The rear of a servo motor sticks out of a robot's elbow housing. This cover closes the opening round it against dust and spatter (IP54), while the motor's end cap stays in open air.

Measured from the housing's machined face and the motor's axis:
- The opening reaches up to 93 mm from the axis; the face round it reaches 103 mm.
- A rubber gasket, 0.4 mm thick when squeezed, lies between that face and the cover.
- Four M5 threads lie on a 189 mm circle, at 45° to the housing's main directions.
- The end cap is 92 mm in diameter and ends 46 mm out. Its edge is rounded from about 41.5 mm out.
- A plug on the motor's side reaches 70 mm from the axis and 28 mm out.
- A flat rubber ring, 124 mm across and 2.5 mm thick, with an 87 mm hole, grips the cap near its end and has to be held at its outer edge.

No load but knocks. 400 a year. The fitter takes it off to reach the motor.

A round hood with a window does this job: it clears the plug at the side and lets the cap show at the end. I cast it in A356 in sand. It is light, and 400 a year would not repay a die.

The hood is 50 mm high, so the cap ends about 4 mm below its rim and is guarded from knocks. The round window, 102 mm in diameter, leaves 5 mm round the cap, and the rubber ring is glued to the roof inside it.

The roof is 9.5 mm thick, which holds the ring 38.4 to 40.9 mm out, where the cap's side is still straight. A 4.5 mm roof would hold it 43.4 to 45.9 mm out, on the cap's rounded edge, where it can slip off and let dust in. The roof is over twice as thick as the side wall and freezes after it, so the foundry feeds it through its middle, which the window then takes away.

A square window of the same width, with its corners rounded to 30 mm, would reach 59.7 mm from the axis, while the flat of the roof ends at about 61.4 mm; the 1.7 mm between them is hardly more than a sand core may shift. The round one leaves a seat about 10 mm wide all round.
 The side wall is 85 mm in radius and about 4.1 mm thick, which leaves about 10 mm beside the plug. Walls lean so that the pattern draws.

The flange is 204 mm across, which leaves a sealing strip about 9 mm wide outside the opening. It is 8 mm thick, and the screw heads are let in 2 mm. Only the joint face, window and holes are machined; the rest is painted as cast.

The part in CadQuery (millimetres):

```python
"""Motor cowl."""

import cadquery as cq

STOCK = 3  # on cast faces that are machined
CLEAR = {3: 3.4, 4: 4.5, 5: 5.5, 6: 6.6, 8: 9, 10: 11, 12: 13.5, 16: 18}
SINK = {3: 6.5, 4: 8, 5: 10, 6: 11, 8: 15, 10: 18}  # counterbores
COWL_R, COWL_WALL_R, COWL_H, COWL_FLANGE, COWL_WALL, COWL_PCD, COWL_WINDOW = 102, 85, 50, 8, 4.5, 189, 102
COWL_ROOF = 9.5  # so thick, it holds the rubber ring on the straight part of the motor's cap


def spun(profile):
    """A solid of revolution from (radius, level) points; a third number rounds that corner."""
    points = [cq.Vector(p[0], 0, p[1]) for p in profile]
    face = cq.Face.makeFromWires(cq.Wire.makePolygon(points, close=True))
    for point, p in zip(points, profile):
        if len(p) > 2:
            corner = min(face.Vertices(), key=lambda v: (v.Center() - point).Length)
            face = face.fillet2D(p[2], [corner])
    return cq.Workplane("XZ").add(face.outerWire()).toPending().revolve(360, (0, 0, 0), (0, 1, 0))


def cowl_body():
    r = COWL_WALL_R
    return spun([(0, -STOCK), (COWL_R, -STOCK), (COWL_R - 0.3, COWL_FLANGE, 3), (r, COWL_FLANGE + 1, 3), (r - 1, 33, 10), (r - 15, 39, 6), (r - 17, COWL_H, 7), (0, COWL_H)])


def cowl_room():
    r = COWL_WALL_R - COWL_WALL
    return spun([(0, -STOCK - 25), (r, -STOCK - 25), (r + 1, -STOCK), (r - 0.5, 29.5, 6), (r - 15, 35, 6), (r - 17, COWL_H - COWL_ROOF, 3), (0, COWL_H - COWL_ROOF)])


cowl = cowl_body().cut(cowl_room())

# joint face
cowl = cowl.cut(cq.Workplane("XY").circle(COWL_R + 1).extrude(-(STOCK + 1)))

# window for the encoder
cowl = (
    cowl.copyWorkplane(cq.Workplane("XY", origin=(0, 0, COWL_H)))
    .circle(COWL_WINDOW / 2)
    .cutBlind(-(COWL_ROOF + 2))
)

# cowl screws and their seats
cowl = (
    cowl.copyWorkplane(cq.Workplane("XY", origin=(0, 0, COWL_FLANGE + 4)))
    .polarArray(COWL_PCD / 2, 45, 360, 4)
    .cboreHole(CLEAR[5], SINK[5], 6)
)

result = cowl
```
